Fifty thousand planters a year need a power button that clicks under a finger and survives a 30 N push. Measured outward from the inner face of the housing's rear panel, it moves in a rounded slot of 8.7 × 4.5 mm that is 3.9 mm long; a circuit board's 1 mm thick edge lies at −1.8 mm, 1.6 to 2.6 mm below the slot's axis, and the plunger of a switch at −2.3 mm, which clicks at 1.6 N after 0.2 mm. Between button and plunger goes a silicone cord, 2 mm across and 4.5 mm long, of about 4 N/mm, and water may run down the panel.

The push must end in the board and not in the switch. A flange 0.9 mm thick therefore sits behind the panel, where it keeps the button captive, and it meets the board's edge after 0.9 mm. By then the plunger has moved 0.2 mm and the cord has given 0.7, so the switch bears only 2.8 N. The 30 N lies on about 8 mm² of flange, or 4 MPa, which ABS takes easily.

The cap is 8.4 × 4.2 mm, with 0.15 mm of play all round, and tapers slightly outward. It stands 1.2 mm proud of the slot, so it is still 0.3 mm proud when fully pressed.

The cord sits 3.1 mm deep and sticks out 1.4 mm. Only its last 1.5 mm is gripped, and the rest of the hole is wider, so the cord can bulge and stay soft. Two more holes core out the cap against sink marks. The whole is injection-moulded.

The part in CadQuery (millimetres):

```python
"""Button. The flange bears on z = 0; the cap stands above it."""

import cadquery as cq

DRAFT = 0.6  # on the cap and the two holes that core it out
PANEL_T = 1.5
BUTTON = (8.4, 4.2)
BUTTON_SLEEVE = (1.1, 2.4)  # wall and length of the housing's sleeve, which carries the slot out past the panel: it guides the button, and water that runs down the panel goes round it
BUTTON_PROUD = 1.2  # of its sleeve
BUTTON_FLANGE = 0.9
BUTTON_LIP = 0.8
PIN_D = 2  # the silicone pin gives 4 N/mm, so the switch never bears more than 4 N
PIN_L = 4.5
PIN_OUT = 1.4  # of the button's back
PIN_GRIP = 1.5

seat = PIN_L - PIN_OUT
button = (
    cq.Workplane("XY")
    .slot2D(*BUTTON)
    .extrude(PANEL_T + BUTTON_SLEEVE[1] + BUTTON_PROUD, taper=DRAFT)
    .faces(">Z")
    .edges()
    .fillet(0.5)
)
flange = (
    cq.Workplane("XY")
    .slot2D(BUTTON[0] + 2 * BUTTON_LIP, BUTTON[1] + 2 * BUTTON_LIP)
    .extrude(-BUTTON_FLANGE)
)

back = cq.Workplane("XY", origin=(0, 0, -BUTTON_FLANGE))
# the pin is gripped at its far end only
pin_hole = back.circle(PIN_D / 2 - 0.05).extrude(seat)
pin_relief = back.circle((PIN_D + 0.5) / 2).extrude(seat - PIN_GRIP, taper=4)
cores = back.pushPoints([(-2.7, 0), (2.7, 0)]).circle(1.2 / 2).extrude(seat, taper=DRAFT)

result = button.union(flange).cut(pin_hole).cut(pin_relief).cut(cores)
```
